Gripping the tube is this ring's main job; another ring ahead of it makes the seal, so it stays out of the gas. It must bite stainless tube of 12.7 mm (12.83 at most) and about 200 HV, and hold it at up to 315 °C.

Put the datum at the rear face of the sealing ring. That ring has a 45° mouth, 14.9 mm across at the datum and narrowing forward to 12.9 mm, which is there to close your ring's nose. Behind, the nut has a 15.8 mm pocket with a shoulder 15° off square. The shoulder's 12.9 mm inner edge is 2.7 mm behind the datum and deeper than its rim.

The nut pushes with 16 to 21 kN. We need 10,000 a year. Fitters insert the tube blind, a nominal one up to 0.3 mm off centre. Our heat treaters don't offer low-temperature carburising.

The ring needs a skin far harder than the tube over a core that can bend. It is 17-4PH, bought aged to 860 MPa yield, turned in one chucking, electropolished and then nitrided to about 800 HV, 0.05 mm deep.

The 13.3 mm nose meets the 45° mouth 0.8 mm inside it, so the nose lies 2.7 + 0.8 = 3.5 mm ahead of the shoulder's inner edge; the lead-in trims the ring itself to 3.45 mm. Behind the nose a 40° cone rises to a 14.7 mm waist. A V-shaped recess, 0.2 mm deep in the 12.9 mm bore, lets the ring hinge so the nose closes like a collet. The hinge's thinnest section is about 32 mm²; 16 to 21 kN puts 500 to 660 MPa on it.

The 15.6 mm rim keeps the ring within 0.1 mm of the pocket's axis. Its rear face slopes 15° to match the shoulder. A 30° lead-in, 13.3 mm across, catches a 12.7 mm tube that is 0.3 mm off.

The model, in build123d:

```python
"""Back ferrule. z = 0 is the front of its nose, 0.8 mm ahead of the datum; z runs rearward, to the nut's shoulder."""

from math import radians, tan
from build123d import *

TUBE_BORE = 12.9  # in socket, ferrules and nut: ASTM A269 tube is 12.83 at most
NOSE_D, FERRULE_D = 13.3, 15.6
BACK_L, BACK_ANGLE, BACK_WAIST_D = 3.5, 40, 14.7
BACK_WAIST_END, BACK_RIM_START = 1.8, 2.2
RECESS_D, RECESS_Z, RECESS_W = 13.3, 1.9, 1.8  # hinge behind the gripping nose
DRIVE_ANGLE = 15  # back ferrule against the nut's shoulder
ENTRY_D, ENTRY_ANGLE = 13.3, 30  # lead-in by which the tube centres the back ferrule


def taper(large_d, small_d, angle):
    """Length of a cone between two diameters, at an angle to the axis."""
    return (large_d - small_d) / 2 / tan(radians(angle))


def drive_face(d):
    """Height of the back ferrule's drive face at diameter d."""
    return BACK_L - taper(d, TUBE_BORE, 90 - DRIVE_ANGLE)


ENTRY_Z = drive_face(ENTRY_D) - taper(ENTRY_D, TUBE_BORE, ENTRY_ANGLE)

with BuildPart() as ferrule:
    with BuildSketch(Plane.XZ):
        Polygon((TUBE_BORE / 2, 0), (NOSE_D / 2, 0), (BACK_WAIST_D / 2, taper(BACK_WAIST_D, NOSE_D, BACK_ANGLE)),
                (BACK_WAIST_D / 2, BACK_WAIST_END), (FERRULE_D / 2, BACK_RIM_START),
                (FERRULE_D / 2, drive_face(FERRULE_D)), (ENTRY_D / 2, drive_face(ENTRY_D)), (TUBE_BORE / 2, ENTRY_Z),
                (TUBE_BORE / 2, RECESS_Z + RECESS_W / 2), (RECESS_D / 2, RECESS_Z),
                (TUBE_BORE / 2, RECESS_Z - RECESS_W / 2), align=None)
    revolve(axis=Axis.Z)

result = ferrule.part
```
